A cover closes the back, top and bottom of a mains supply's chassis, which is 140 mm wide, 146 mm high and 86 mm deep; 100 covers are needed a year. The housings stack at a pitch of 150 mm, with the chassis centred in it. Behind the chassis stand two uprights with their inner faces 138 mm apart. Their tabs, 2 mm thick and 54 mm high, lie on the chassis at mid height and reach 17 mm in from each side. The cover must come off straight back without loosening them. M4 threads for it lie on 118 x 76 mm, centred. From the lower left corner of the housing, seen from the front, it carries an 80 mm fan at (70, 100), a 19 x 12.7 mm rocker switch at (100, 25), a 16 x 9 mm selector at (70, 25) and a 14 mm cable grommet at (38, 25). It needs an earth point of its own.

The cover has to pass between the uprights and round their tabs. I make it 137.4 mm wide, 0.3 mm clear of each upright, and cut a notch in each side of the back, 56 mm high and reaching 18 mm in from the chassis side, which clears the tabs by 1 mm all round. Four M4 screws then free it while the uprights stay tight.

It is one strip of 1 mm DC01, laser-cut, bent twice and powder-coated. At 149.2 mm high it slips over the chassis with 0.6 mm at top and bottom, and leaves 0.8 mm to the next cover in the stack.

All openings are cut flat in the back before bending: nine slots, 5 mm wide, within the fan's circle, the fan's four holes on 71.5 mm, and the cut-outs for switch and selector, 0.3 mm over size for the coating. A 3.4 mm hole takes the cover's own earth screw, as paint may insulate it from the chassis. Round this hole the sheet is masked before coating and stays bare, 10 mm across, on both faces; on paint the screw would not earth the cover.

The model, in build123d:

```python
"""Supply cover."""

from build123d import *

SIDES = (-1, 1)
CLEAR = {2: 2.4, 3: 3.4, 4: 4.5, 5: 5.5, 6: 6.6, 8: 9.0, 10: 11.0}
STRIP_T = 2
CASE_W, CASE_H, SHEET, BEND_R = 140, 150, 1, 1
CASE_D = 87
STACK_GAP = 0.4
SNAP_PLAY = 0.3
COVER_EARTH = (110, 46)
LIP_SCREW_X = 11
CASE_SCREWS, TAB_SCREWS = ([(CASE_W / 2 + s * (CASE_W / 2 - LIP_SCREW_X), CASE_H / 2 + t * z) for s in SIDES for t in SIDES] for z in (38, 20))  # cover, uprights
CASE_FAN_HOLES = 71.5
CASE_FAN_AT = (70, 100)
GRILLE = [(k * 8, 2 * round((36 ** 2 - (k * 8) ** 2) ** 0.5), 5) for k in range(-4, 5)]  # height, length, width
ROCKER, ROCKER_AT, SELECTOR, SELECTOR_AT = (19, 12.7), (100, 25), (16, 9), (70, 25)
OUTLET_D = 14
OUTLET_AT = (38, 25)
LOOM_D = 34
LOOM_REAR = (50, 30)
UPRIGHT_OUT = 12
TAB_REACH, TAB_L, TAB_PLAY = 6, 54, 1  # the uprights' tabs hold each chassis through notches in its cover, which comes off by itself
COVER_INSET = LIP_SCREW_X - UPRIGHT_OUT + STRIP_T + 0.3
COVER_NOTCH = (LIP_SCREW_X + TAB_REACH + TAB_PLAY, TAB_L + 2 * TAB_PLAY)


def cut_out(size):
    return [side + SNAP_PLAY for side in size]


FAN_POINTS = [(CASE_FAN_AT[0] + s * CASE_FAN_HOLES / 2, CASE_FAN_AT[1] + t * CASE_FAN_HOLES / 2) for s in SIDES for t in SIDES]
mains = True

with BuildPart() as part:
    with BuildSketch(Plane.YZ.offset(COVER_INSET)):
        with Locations((0, CASE_H / 2)):
            RectangleRounded(2 * CASE_D, CASE_H - 2 * STACK_GAP, BEND_R + SHEET)
            RectangleRounded(2 * (CASE_D - SHEET), CASE_H - 2 * (STACK_GAP + SHEET), BEND_R, mode=Mode.SUBTRACT)
        Rectangle(CASE_D, CASE_H, align=Align.MIN, mode=Mode.INTERSECT)
    extrude(amount=CASE_W - 2 * COVER_INSET)
    with BuildSketch(Plane.XZ.offset(-CASE_D)):
        with Locations((0, CASE_H / 2), (CASE_W, CASE_H / 2)):
            Rectangle(2 * COVER_NOTCH[0], COVER_NOTCH[1])
        own = [([OUTLET_AT], OUTLET_D), ([COVER_EARTH], CLEAR[3])] if mains else [([LOOM_REAR], LOOM_D)]
        for points, d in ((CASE_SCREWS, CLEAR[4]), (FAN_POINTS, CLEAR[5]), *own):
            with Locations(*points):
                Circle(d / 2)
        for height, length, width in GRILLE:
            with Locations((CASE_FAN_AT[0], CASE_FAN_AT[1] + height)):
                SlotOverall(length, width)
        for centre, size in ((ROCKER_AT, ROCKER), (SELECTOR_AT, SELECTOR)) if mains else ():
            with Locations(centre):
                Rectangle(*cut_out(size))
    extrude(amount=SHEET, mode=Mode.SUBTRACT)

result = part.part
```
